- On a gantry carriage an upright plate, 265 mm high and 20 mm thick, stands on a horizontal deck and carries a lifting drive. One of these parts at each side edge keeps it from tipping forward.
- Datum: the foot of the upright's front face; distances run backward and up.
- Upright: M6 threads in its side edges, 10 mm back, at 45, 140 and 215 mm up.
- Deck: M5 screws come up through it, 92 and 147 mm back. The deck is free to 190 mm back.
- On one side an M6 adjusting screw for the drive must pass through, 14 mm back and 192 mm up.
- Load: 50 N m on each part when the lift stops hard.
- It rides on the carriage, so weight counts. Leads and tools should get past it.
- 200 a year.

Tipping is resisted best by a triangle in the plane of the load. I cut it from 10 mm 6061-T6 plate by laser, then drill, tap and anodise it.

It is as high as the upright, 265 mm, and runs 170 mm back, past both deck screws. The rear screw carries the most: 50 N m shared over levers of 82 and 137 mm from the upright's middle gives about 270 N, which is light for M5.

The middle adds weight and little stiffness, so a triangular window opens it for leads and tools. What remains is 25 mm high along the foot, 30 mm wide at the upright and about 23 mm along the slope. The window's corners have a 9 mm radius.

The foot's M5 threads are 12 mm deep in core holes of 14 mm, so 11 mm of metal stays above them. Three 6.6 mm holes take the upright's screws. A fourth passes the adjusting screw; every piece has it, so one part fits both sides.

The part in CadQuery (millimetres):

```python
"""Stay. y runs backward and z up from the foot; the upright's front face, the brief's datum, lies at y = 68."""

import cadquery as cq

PITCH = {4: 0.7, 5: 0.8, 6: 1, 8: 1.25, 16: 2}
CORE = {4: 3.3, 5: 4.2, 6: 5, 8: 6.8, 16: 14}
CLEAR = {4: 4.5, 5: 5.5, 6: 6.6, 8: 9, 16: 17.5}
RUN_OUT = 2.5  # pitches of core hole under a blind thread
STAY_THREAD_DEEP = 12
PLATE_T = 20  # deck and upright
PUSH_Z = -6
DECK_FRONT = 68
HOUSING_H = 265
UPRIGHT_BACK, UPRIGHT_MID = DECK_FRONT + PLATE_T, DECK_FRONT + PLATE_T / 2
Z_PINION = 192  # z
STAY_T, STAY_R = 10, 9  # the open triangular gussets
STAY_OUTLINE = [(DECK_FRONT + u, v) for u, v in ((0, 0), (170, 0), (170, 40), (22, HOUSING_H), (0, HOUSING_H))]
STAY_WINDOW = [(DECK_FRONT + u, v) for u, v in ((30, 25), (152, 25), (30, 210))]
STAY_SCREW_Z, STAY_FOOT_Y = (45, 140, 215), (160, 215)


def drilled(plane, points, d, depth):
    return cq.Workplane(plane).pushPoints(points).circle(d / 2).extrude(depth)


def tapped(plane, points, thread, depth):
    """Blind threads, with the core hole that the tap runs out in."""
    core = drilled(plane, points, CORE[thread], depth + RUN_OUT * PITCH[thread])
    return core.union(drilled(plane, points, thread, depth))


STAY_HOLES = [(UPRIGHT_MID, z) for z in STAY_SCREW_Z] + [(UPRIGHT_BACK + PUSH_Z, Z_PINION)]
STAY_FOOT_HOLES = [(STAY_T / 2, y) for y in STAY_FOOT_Y]

window = cq.Workplane("YZ").polyline(STAY_WINDOW).close().extrude(STAY_T).edges("|X").fillet(STAY_R)

stay = (
    cq.Workplane("YZ")
    .polyline(STAY_OUTLINE)
    .close()
    .extrude(STAY_T)
    .cut(window)
    .cut(drilled("YZ", STAY_HOLES, CLEAR[6], STAY_T))
    .cut(tapped("XY", STAY_FOOT_HOLES, 5, STAY_THREAD_DEEP))
)

result = stay
```
